Design the floor that carries a 10 kg camera payload in a UAV's fuselage. Take the payload's centre as datum, x sideways.

It lies between two cross frames, whose near faces are 180 mm ahead and 156 mm behind. Each is 4 mm thick, with slots for 30 mm tabs at x ±30. Side plates, 4 mm thick, have inner faces at x ±98 and slots for 30 mm tabs 97 mm ahead and behind.

The payload's plate, 140 x 212 x 3 mm, stands on four M4 rubber dampers, 120 x 194 apart. It must come out downward through the floor. Nuts project from the front frame at x ±70, level with the floor.

Four voltage regulators hang below, 136 mm ahead, at x ±15 and ±45; a payload socket hangs 124 mm behind. Their leads come up through the floor.

Worst load is 3.8 g, about 93 N a damper. We build 50 a year.

The floor has to hand four point loads to the side plates and still leave a large hole. A flat plate with tabs does that, so it is laser-cut 4 mm aircraft plywood, bonded in its slots.

Each damper's hole stands in line with a side tab. Its 93 N travels about 38 mm sideways into the plate instead of running to a frame. That bends the 32 mm strip between the opening and the socket's slot to about 41 MPa at 3.8 g, which a proof load should confirm. The plywood's face grain must run from side to side, along that strip: bent across its grain, so thin a sheet can break well below 41 MPa.

The opening is 150 x 176 mm with 12 mm corners. The 140 mm wide payload plate passes when it is tilted endways.

Front corners are cut away from x 60 outward, 16 mm deep, so the frame's nuts stay free. Slots of 8 x 28 mm let the regulators' and the socket's leads through. The regulators themselves need no holes: they are taped to the underside.

The part in build123d (millimetres):

```python
"""Payload floor. y runs aft from the fuselage's nose, so the payload's centre lies at x = 0, y = 742; z = 0 is the middle of the plate."""

from build123d import *

CLEAR = {3: 3.4, 4: 4.5, 6: 6.4}  # clearance holes
FRAME = 4
TAB = 30
MAIN_FRAME = 560
REAR_FRAME = 900
FLOOR_HALF = 104
SIDE_X = 100
PAYLOAD_S = 742
PAYLOAD_OPENING = (150, 176)
PAYLOAD_DAMPERS = (120, 194)
CONVERTERS = {"autopilot": -45, "backup": -15, "payload": 15, "servos": 45}  # x of each regulator
REGULATOR_S = 606
LEAD_SLOT = (8, 28)
PAYLOAD_SOCKET_S = 866


def about(half, middle=0):
    return middle - half, middle + half


def patch(x, y):
    """A rectangle between pairs of coordinates, for a sketch."""
    return Face(Wire.make_polygon([(x[0], y[0]), (x[1], y[0]), (x[1], y[1]), (x[0], y[1])]))


def flat(sketch, thick, plane=Plane.XY):
    """A plate that lies half on each side of a plane."""
    with BuildPart() as part:
        with BuildSketch(plane.offset(-thick / 2)):
            add(sketch)
        extrude(amount=thick)
    return part.part


def floor_outline(s0, s1, halves, tabs, front_tabs=True):
    """A floor between two frames, with tabs at x."""
    a, b = s0 + FRAME / 2 if front_tabs else s0 - FRAME / 2, s1 - FRAME / 2
    with BuildSketch() as outline:
        with BuildLine():
            Polyline((halves[0], a), (halves[1], b), (-halves[1], b), (-halves[0], a), close=True)
        make_face()
        for x in about(tabs):
            add(patch(about(TAB / 2, x), (a - FRAME * front_tabs, b + FRAME)))
    return outline.sketch


with BuildSketch() as outline:
    add(floor_outline(MAIN_FRAME, REAR_FRAME, [SIDE_X - FRAME / 2] * 2, 30))
    with Locations((0, PAYLOAD_S)):
        with GridLocations(0, PAYLOAD_DAMPERS[1], 1, 2):  # a tab in the side plate beside each damper
            Rectangle(2 * SIDE_X + FRAME, TAB)
        RectangleRounded(*PAYLOAD_OPENING, 12, mode=Mode.SUBTRACT)  # the payload hangs through here
        with GridLocations(*PAYLOAD_DAMPERS, 2, 2):
            Circle(CLEAR[4] / 2, mode=Mode.SUBTRACT)
    with Locations((0, MAIN_FRAME)), GridLocations(2 * (FLOOR_HALF - 10), 0, 2, 1):  # room for the nuts on the front frame
        RectangleRounded(68, 36, 6, mode=Mode.SUBTRACT)
    with Locations(*[(x, REGULATOR_S) for x in CONVERTERS.values()]):
        SlotOverall(*LEAD_SLOT[::-1], rotation=90, mode=Mode.SUBTRACT)
    with Locations((0, PAYLOAD_SOCKET_S)):
        SlotOverall(*LEAD_SLOT[::-1], mode=Mode.SUBTRACT)

result = flat(outline.sketch, FRAME)
```
